- Passes the motor's torque to the hollow reducer that turns a welding robot on its base.
- Datum: end face of the reducer's input sleeve, z up.
- Sleeve: 71.9 mm outside, 54 bore, six M5 threads on a 63 circle.
- Pinion: module 2, 26 teeth, 20° pressure angle, axis 110 mm away, teeth from z −1 to 17.
- The gear also carries the inner ring of a ball bearing, 80 × 100 × 10, at z 17.5 to 27.5.
- A fixed 50 mm cable tube passes through the middle.
- Room: 182 mm across up to z 17.5; ceiling at z 28; the reducer's body ends at z −6.
- Peak torque 37.6 N m, up to 950 rpm, in grease.
- 400 are needed each year.

Centre distance and pinion fix the wheel: 2 × 110/2 − 26 = 84 teeth, 172 mm over the tips, with 5 mm of room all round.

The tooth force is only 37.6/0.084 = 448 N. On 17 mm of shared face that bends the teeth by roughly 30 MPa. Wear matters more, so the gear is 16MnCr5, hobbed and case-hardened. It is turned from a rolled ring, which wastes less than solid bar.

Two fits are ground after hardening: the pilot over the sleeve and the 80.02 mm bearing seat. An 85 mm shoulder stops the bearing's inner ring clear of the teeth.

The web is 10 mm thick and takes six M5 screws. Their heads sit in a 73 mm recess inside the bearing seat, so they need no extra height. The 54 mm bore leaves 2 mm round the cable tube.

CAD program (build123d, mm):

```python
"""Centre gear."""

import math
from typing import NamedTuple
from build123d import *

X, Y, Z = Vector(1, 0, 0), Vector(0, 1, 0), Vector(0, 0, 1)
CUT = Mode.SUBTRACT


class Cycloid(NamedTuple):
    """Cycloidal reducer: output face at z = 0; nose, flange, seat and pilot follow toward the motor."""
    flange: float
    pcd: float
    count: int
    screw: int
    pilot: float
    output: float
    nose_z: float
    flange_z: float
    seat_z: float
    pilot_z: float
    length: float
    out_pcd: float
    out_count: int
    out_screw: int
    bore: float


RV50 = Cycloid(222, 200, 8, 10, 182, 140, 10, 48, 72, 86, 90, 115, 9, 10, 72)
J1_BEARING = (80, 100, 10)
LEAD_IN = 0.5
PLAY = 0.06
TIGHT = 0.02
PITCH = {3: 0.5, 4: 0.7, 5: 0.8, 6: 1, 8: 1.25, 10: 1.5, 12: 1.75, 14: 1.5, 16: 2, 32: 1.5}
CLEAR = {3: 3.4, 4: 4.5, 5: 5.5, 6: 6.6, 8: 9, 10: 11, 12: 13.5, 16: 18}
GAUGE = 6
J1_FACE_Z = 102
J1_MODULE = 2
J1_WHEEL = 84
J1_GEAR_Z = (196, 214)
CHAMBER_Z = 226
SLEEVE_TOP, SLEEVE_BORE, SLEEVE_PCD = 96, 54, 63


class Holes(NamedTuple):
    """Drilled holes that start at the points and run along way. Kinds: plain, through, tap, tap through, ream, ream through."""
    points: list
    way: Vector
    d: float
    depth: float
    kind: str = "through"


class Seat(NamedTuple):
    """A round, flat-bottomed bore or spot face. A fit has a lead-in; cored is the hole that the casting already has."""
    at: Vector
    way: Vector
    d: float
    depth: float
    fit: bool = False
    cored: float = 0


class Notch(NamedTuple):
    """A milled notch for the zero gauge. It is sunk along way, and its middle runs from at by run."""
    at: Vector
    way: Vector
    run: Vector
    depth: float


def facing(at, way):
    across = Y if abs(way.X) > 0.9 else X
    return Plane(origin=at, x_dir=across - way * across.dot(way), z_dir=way)


def ring(centre, way, pcd, count, start=0):
    plane = facing(centre, way)
    return [plane.from_local_coords(Vector(pcd / 2, 0).rotate(Axis.Z, start + 360 * k / count)) for k in range(count)]


def outline(points, plane=Plane.XY, radius=0):
    """A face through the points. Its corners take the radius, or the third number of their point."""
    turns = []
    for before, point, after in zip(points[-1:] + points[:-1], points, points[1:] + points[:1]):
        r, corner = point[2] if len(point) > 2 else radius, Vector(*point[:2])
        u, v = ((Vector(*p[:2]) - corner).normalized() for p in (before, after))
        half = math.acos(u.dot(v)) / 2
        turns.append([corner + u * (r / math.tan(half)), corner + (u + v).normalized() * (r / math.sin(half) - r), corner + v * (r / math.tan(half))] if r else [corner])
    edges = []
    for turn, following in zip(turns, turns[1:] + turns[:1]):
        if len(turn) > 1:
            edges.append(Edge.make_three_point_arc(*turn))
        if (following[0] - turn[-1]).length > 1e-6:
            edges.append(Edge.make_line(turn[-1], following[0]))
    return plane * Face(Wire(edges))


def disc(at, way, d):
    return Face(Wire.make_circle(d / 2, facing(at, way)))


def pull(face, way, length, draft=0, mode=Mode.ADD):
    """Extrudes the face along way, narrowing by the draft."""
    return extrude(face if face.normal_at().dot(way) > 0 else -face, amount=length, taper=draft, mode=mode)


def spin(profile, at=Vector(), way=Z, mode=Mode.ADD):
    """Revolves (radius, height) points about way."""
    plane = facing(at, way)
    return revolve(outline(profile, Plane(at, plane.x_dir, -plane.y_dir)), Axis(at, way), mode=mode)


def broken(profile, size=LEAD_IN):
    """A turned profile (anticlockwise) with its square outer corners chamfered."""
    out = []
    for before, point, after in zip(profile[-1:] + profile[:-1], profile, profile[1:] + profile[:1]):
        corner = Vector(*point)
        u, v = Vector(*before) - corner, Vector(*after) - corner
        if point[0] and u.cross(v).Z < 0 and abs(u.dot(v)) < 1e-6 and min(u.length, v.length) > 2.4 * size:
            out += [(p.X, p.Y) for p in (corner + u.normalized() * size, corner + v.normalized() * size)]
        else:
            out.append(point)
    return out


def tap_drill(d):
    return round(d - PITCH[d] + 0.01, 1)


def machine(features):
    """Cuts seats and notches into the part that is being built, and then all holes."""
    holes = []
    for f in features:
        if isinstance(f, Notch):
            r, end = GAUGE / 2, f.run.length + GAUGE / 2
            pull(outline([(-r, -r), (end, -r), (end, r), (-r, r)], Plane(f.at, f.run, f.way), r), f.way, f.depth, mode=CUT)
            continue
        r = f.d / 2
        if isinstance(f, Seat):
            mouth = [(r + LEAD_IN, 0), (r, LEAD_IN)] if f.fit else [(r, 0)]
            spin([(0, 0), *mouth, (r, f.depth), (0, f.depth)], f.at, f.way, CUT)
            continue
        end = [(r, f.depth), (0, f.depth + (0 if "through" in f.kind else 0.6 * r))]
        if f.kind == "tap":
            core, floor = tap_drill(f.d) / 2, f.depth + 3 * PITCH[f.d]
            end = [(r, f.depth), (core, f.depth), (core, floor), (0, floor + 0.6 * core)]
        hole = spin([(0, 0), (r, 0), *end], mode=Mode.PRIVATE)
        holes += [facing(p, f.way).location * hole for p in f.points]
    if holes:
        add(holes, mode=CUT)


def gear_outline(module, teeth):
    """Involute teeth of 20 degrees with 0.05 modules of backlash; one tooth lies on +x."""
    pitch = module * teeth / 2
    base, root, tip = pitch * math.cos(math.radians(20)), pitch - 1.25 * module, pitch + module
    involute = lambda r: math.sqrt(max((r / base) ** 2 - 1, 0)) - math.acos(min(base / r, 1))
    half = lambda r: (math.pi / 2 - 0.05) / teeth + involute(pitch) - involute(r)
    flank = [(r, half(r)) for r in (pitch - 0.9 * module, pitch - 0.35 * module, pitch + 0.3 * module, tip)]
    foot = (root, flank[0][1] + 0.22 * module / root)
    edges = []
    for k in range(teeth):
        at = lambda p, side, step=0: Vector(p[0], 0).rotate(Axis.Z, math.degrees(side * p[1]) + 360 * (k + step) / teeth)
        edges += [Edge.make_line(at(foot, -1), at(flank[0], -1)), Edge.make_spline([at(p, -1) for p in flank]), Edge.make_line(at(flank[-1], -1), at(flank[-1], 1)),
                  Edge.make_spline([at(p, 1) for p in flank[::-1]]), Edge.make_line(at(flank[0], 1), at(foot, 1)), Edge.make_line(at(foot, 1), at(foot, -1, 1))]
    return Face(Wire(edges))


J1_BEARING_Z = CHAMBER_Z - J1_BEARING[2] - 0.5


def bolt_circle(z, pcd, count, start=0):
    return ring(Z * z, Z, pcd, count, start)


def cut_teeth(module, teeth, low, high):
    gaps = disc(Z * low, Z, module * (teeth + 6)) - gear_outline(module, teeth).moved(Pos(0, 0, low))
    extrude(gaps, amount=high - low, dir=Z, mode=CUT)


J1_WHEEL_Z = J1_FACE_Z + SLEEVE_TOP
CENTRE_GEAR_Z = (J1_GEAR_Z[0] - J1_WHEEL_Z, J1_GEAR_Z[1] - J1_WHEEL_Z)
CENTRE_HUB_Z, CENTRE_JOURNAL = (J1_BEARING_Z - J1_WHEEL_Z, J1_BEARING_Z + J1_BEARING[2] - J1_WHEEL_Z), J1_BEARING[0] + TIGHT  # the ends and the diameter of the ball bearing's seat
CENTRE_PILOT, CENTRE_R = RV50.bore - 0.1 + PLAY, J1_MODULE * (J1_WHEEL + 2) / 2
CENTRE_GEAR_PROFILE = broken([(CENTRE_PILOT / 2, CENTRE_GEAR_Z[0]), (CENTRE_R, CENTRE_GEAR_Z[0]), (CENTRE_R, CENTRE_GEAR_Z[1]), (42.5, CENTRE_GEAR_Z[1]), (42.5, CENTRE_HUB_Z[0]), (CENTRE_JOURNAL / 2, CENTRE_HUB_Z[0]),
                              (CENTRE_JOURNAL / 2, CENTRE_HUB_Z[1]), (36.5, CENTRE_HUB_Z[1]), (36.5, 10), (SLEEVE_BORE / 2, 10), (SLEEVE_BORE / 2, 0), (CENTRE_PILOT / 2, 0)])
CENTRE_GEAR_HOLES = [Holes(bolt_circle(10, SLEEVE_PCD, 6), -Z, CLEAR[5], 10)]

with BuildPart() as gear:
    spin(CENTRE_GEAR_PROFILE)
    cut_teeth(J1_MODULE, J1_WHEEL, *CENTRE_GEAR_Z)
    machine(CENTRE_GEAR_HOLES)

result = gear.part
```
